Before a bend, rod or strip has to be wedged against a fixed backstop on the bender's plate. Please design the piece that wedges it, worked by hand without tools, and staying tight when let go.

It drops into a blind hole in the hardened plate, 6.4 mm in diameter and 10 mm deep, with a 0.5 mm chamfer at its mouth. The stock's near face lies about 8 mm from the hole's axis, and up to 1 mm more or less depending on thickness. Strip stands up to 19 mm high. The bend pushes back with 820 N at half that height.

A tool holder swings past close by. Its highest point is 40.5 mm above the plate, and whatever the hand turns must stay above that. A grooved steel pin, 4 x 40 mm, is available as a handle. Assume a friction of 0.1. 300 a year.

An eccentric does this in one piece. The body is 16 mm in diameter and sits 1.1 mm off the axis of its shank, so part of a turn moves its face from 6.9 to 9.1 mm from the hole's axis. That covers the stock's 1 mm either way.

The offset also decides whether it holds. Friction at the rim and shank can resist an offset of 0.1 x (8 + 3.2) = 1.12 mm, so 1.1 mm just locks itself. More throw would let it spring back.

The shank is 6.35 mm in diameter and 9 mm long, clear of the hole's floor. Bending at its root is 820 x 9.5 mm = 7.8 N m, about 310 MPa before the stress peak at the corner. I therefore use O1 tool steel, hardened and ground, with a 0.7 mm root fillet.

The body is 50 mm high. The 4 mm cross hole for the handle is at 44 mm, so the handle's underside clears the holder by 1.5 mm.

The part in OpenSCAD (millimetres):

```openscad
/*
Locking pin. A part turn wedges the stock against the backstop.

The origin is on the body's axis, at the face of the plate; the hole's axis is at x = 1.1.
*/

$fn = 96;

EDGE = 0.5;  // chamfer of turned pieces
ROOT_R = 0.7;  // root of hardened pins
CAM_D = 16;
CAM_H = 50;
CAM_OFFSET = 1.1;  // the eccentric locks itself
CAM_SHANK = 6.35;  // 1/4 in shank
CAM_SHANK_L = 9;
TOMMY_D = 4;
TOMMY_Z = 44;

eps = 0.01;

module shank() {
    r = CAM_SHANK / 2;
    steps = $fn / 4;
    rotate_extrude()
        polygon(concat(
            [[0, -CAM_SHANK_L], [r - EDGE, -CAM_SHANK_L], [r, -CAM_SHANK_L + EDGE]],
            [for (i = [0 : steps])
                let (a = 180 - 90 * i / steps)
                [r + ROOT_R + ROOT_R * cos(a), -ROOT_R + ROOT_R * sin(a)]],
            [[r + ROOT_R, eps], [0, eps]]
        ));
}

module eccentric_pin(d, height, offset) {
    rotate_extrude()
        polygon([
            [0, 0],
            [d / 2, 0],
            [d / 2, height - EDGE],
            [d / 2 - EDGE, height],
            [0, height]
        ]);
    translate([offset, 0, 0])
        shank();
}

module tommy_hole() {
    translate([0, 0, TOMMY_Z])
        rotate([0, 90, 0])
            cylinder(d = TOMMY_D, h = 2 * CAM_D, center = true);
}

difference() {
    eccentric_pin(CAM_D, CAM_H, CAM_OFFSET);
    tommy_hole();
}
```
